Pallet stacks ride on chains through an opening in a robot cell's fence. A lintel ties the opening's two posts together, so that the light curtains screwed to them stay in line.

- Posts: 60 mm square tube with 6 mm corner radii, 1,850 mm between centres, 2,300 mm high. The lintel is welded between them.
- Stacks 2,100 mm high pass underneath.
- The curtains watch up to 2,192 mm; the lintel must begin no more than 10 mm above that and leave no way over the beams.
- A knock from a load: 1 kN level, at mid-span, without lasting bend.
- Wet, washed-down hall.
- Twenty a year.

Between the post faces there are 1,790 mm, so the lintel is a straight length of tube, sawn square. It is 304 like any bare steel that gets hosed down here, and pickled after welding.

The section is 40 mm deep and 60 mm high, with a 3 mm wall. A post's face is flat over only 48 mm between its rounded corners. A 40 mm tube lands wholly on that flat and leaves room for a fillet weld on both sides; a 60 mm one would end on the curves. The 60 mm stand upright, to close more of the height above the curtain.

A 1 kN knock acts across the weaker 40 mm depth. Even if the welds held no moment, that is 447 N m on 6,720 mm³, or 67 MPa, and 4 mm of spring. It comes back straight.

The part in CadQuery (millimetres):

```python
"""Portal beam."""

import cadquery as cq

PORTAL_Y = (1130, 2980)
POST = 60
POST_WALL = 3


def box_tube(plane, width, height, wall, z0, z1):
    outer = (
        cq.Workplane(plane)
        .workplane(offset=z0)
        .rect(width, height)
        .extrude(z1 - z0)
        .edges("|X")
        .fillet(2 * wall)
    )
    inner = (
        cq.Workplane(plane)
        .workplane(offset=z0)
        .rect(width - 2 * wall, height - 2 * wall)
        .extrude(z1 - z0)
        .edges("|X")
        .fillet(wall)
    )
    return outer.cut(inner)


width = POST - 20
height = POST
wall = POST_WALL
long = PORTAL_Y[1] - PORTAL_Y[0] - POST

result = box_tube("YZ", width, height, wall, -long / 2, long / 2)
```
